Design the support that a welding wire drive is mounted on. The drive weighs about 4 kg and pulls with up to 130 N when the robot moves. Positions are in the robot's elbow frame, x forward, z up. The floor is an insulating plate at z 107 with M6 threads at x −272 and −54, y 12. The drive's back face is at y 36, with M6 threads at x −192 and −82, each at z 138 and 235. Its 52 mm motor sticks out backward at x −137, z 153. So does a live brass block, 16 mm wide and 20 mm high, at x −69, z 200, which must stay 4 mm clear of metal. A hood behind is held by two M4 screws at x −184 and −122, z 264. There is welding fume; the yearly need is 300.

An upright face on a flat floor asks for an angle. I laser cut and bend it from 4 mm 5052-H32, which takes the 5 mm inside radius without cracking and keeps weight off the elbow.

The foot is 251 mm long and reaches from y −14 to 40, under the drive, where two screws hold it. At the fold, 130 N about 65 mm up gives 8.5 N m. The foot can pass it on only near its screws, and the one at x −54, nearer the drive's middle, takes 135/218 of it, 5.3 N m. Over the 19 mm from screw to bend this spreads to about 27 mm of foot, as the sheet ends 8 mm past the screw; over a section modulus of 27 × 4² / 6 = 72 mm³ that is 73 MPa, and 5052-H32 endures about 115.

The upright has a 55 mm hole for the motor and a 25 × 29 mm window for the brass block, which leaves 4.5 mm all round when the drive sits centred. Four 6.6 mm holes take the drive. Its M6 screws can sit 0.3 mm off centre in them, so the gap can shrink to 4.2 mm; a 24 × 28 mm window would leave 3.7 mm, short of the 4 mm that the live block needs. The upright ends at z 272, just above the hood's two screws; behind x −236 it is cut down to z 128. The sheet is tumbled and left bare.

The part in FreeCAD (millimetres):

```python
"""Feeder wall."""

import FreeCAD as App
import Part
from FreeCAD import Vector

X = Vector(1, 0, 0)
Y = Vector(0, 1, 0)
Z = Vector(0, 0, 1)
V = Vector
ELBOW_RISE = 200
CLEAR = {3: 3.4, 4: 4.5, 5: 5.5, 6: 6.6, 8: 9, 10: 11}  # ISO 273 medium

BRACKET_SEAT = 88
BRACKET_SHEET = 3
BRACKET_TOP = BRACKET_SEAT + BRACKET_SHEET
FEEDER_FLOOR = BRACKET_TOP + 16
WALL_SHEET = 4
WALL_BACK = 40
WALL_TOP = 272
FEED_MIDDLE = V(-137, 0, ELBOW_RISE)
FEED_PINION = FEED_MIDDLE - Z * 47
POWER_BLOCK = FEED_MIDDLE + X * 68
WALL_SPOTS = [V(x, 12, FEEDER_FLOOR) for x in (-272, -54)]
HOOD_LIP_SPOTS = [V(x, WALL_BACK, 264) for x in (-184, -122)]
DRIVE_SPOTS = [V(FEED_MIDDLE.x + x, WALL_BACK, z) for x in (-55, 55) for z in (138, 235)]


def holes(spots, out, d):
    """Equal holes through the sheet, from spots on the face that looks out."""
    return [Part.makeCylinder(d / 2, WALL_SHEET + 2, p + out, out * -1) for p in spots]


def make_feeder_wall():
    # bent sheet: inner radius 5, outer radius 5 + WALL_SHEET
    wall = Part.makeBox(251, WALL_BACK + 14, WALL_TOP - FEEDER_FLOOR, V(-297, -14, FEEDER_FLOOR))
    bend = [e for e in wall.Edges
            if e.CenterOfMass.y > WALL_BACK - 0.01 and e.CenterOfMass.z < FEEDER_FLOOR + 0.01]
    wall = wall.makeFillet(5 + WALL_SHEET, bend)

    inner_y = WALL_BACK - WALL_SHEET
    inner_z = FEEDER_FLOOR + WALL_SHEET
    inside = Part.makeBox(253, inner_y + 15, WALL_TOP + 1 - inner_z, V(-298, -15, inner_z))
    bend = [e for e in inside.Edges
            if e.CenterOfMass.y > inner_y - 0.01 and e.CenterOfMass.z < inner_z + 0.01]
    wall = wall.cut(inside.makeFillet(5, bend))

    # the wall is cut away at its low x end
    notch = Part.makeBox(64, 20, 152, V(-300, 30, 128))
    corner = [e for e in notch.Edges
              if e.CenterOfMass.x > -236.01 and e.CenterOfMass.z < 128.01]
    wall = wall.cut(notch.makeFillet(4, corner))

    # power block: 4.5 round the live block, of which the play of the drive's screws takes 0.3
    window = Part.makeBox(25, WALL_SHEET + 2, 29, POWER_BLOCK + V(-25 / 2, inner_y - 1, -29 / 2))
    window = window.makeFillet(4, [e for e in window.Edges if e.BoundBox.YLength > 1])

    cutters = holes([FEED_PINION + Y * WALL_BACK], Y, 55)  # gearmotor
    cutters += [window]
    cutters += holes(DRIVE_SPOTS, Y, CLEAR[6])  # drive screws
    cutters += holes(HOOD_LIP_SPOTS, Y, 5)  # hood screws
    cutters += holes(WALL_SPOTS, Z * -1, 7)  # foot screws
    for cutter in cutters:
        wall = wall.cut(cutter)
    return wall.removeSplitter()


result = make_feeder_wall()
Part.show(result)
```
